A cylinder's eye hangs on a 45 mm pin that stands out of a ductile iron casting. The casting's boss is 96 mm across and ends 44 mm from the middle of the eye. On the eye's near side sits a bronze collar, 98 mm across, whose face is 25.5 mm from that same middle. Please fill the gap between boss and collar, so that the pin's M12 screw (class 10.9, about 66 kN) can clamp the whole stack against the casting. The piece slides over the pin by hand. The cylinder's pull goes through the pin, not through this piece. It lives in a damp, dusty hall. We need 1,500 a year.

The gap is 44 - 25.5 = 18.5 mm, and that is the spacer's length. Its two faces only pass the screw's clamping force on, so a plain ring will do: C45, turned from tube in two chuckings, then blackened and oiled against damp.

The bore is 45.2 mm and slides over the pin. I choose 70 mm for the outside. Less the 0.5 mm lead-ins, the faces then have 2,060 mm², and 66 kN presses on the iron with 32 MPa. The ring also stays well inside both the boss and the collar, so neither of them has to be lined up with its rim. The lead-ins in the bore help it over the pin's end.

CAD program (CadQuery, mm):

```python
"""Pin spacer. Z = 0 is the face of the casting's boss, 44 from the middle of the eye; Z runs toward the eye."""

import cadquery as cq

LEAD_IN = 0.5
PIN_D = 45
PIN_BOSS = 18.5
SPACER_D = 70

result = (
    cq.Workplane("XY")
    .circle(SPACER_D / 2)
    .circle((PIN_D + 0.2) / 2)
    .extrude(PIN_BOSS)
    .edges("%CIRCLE")
    .chamfer(LEAD_IN)
)
```
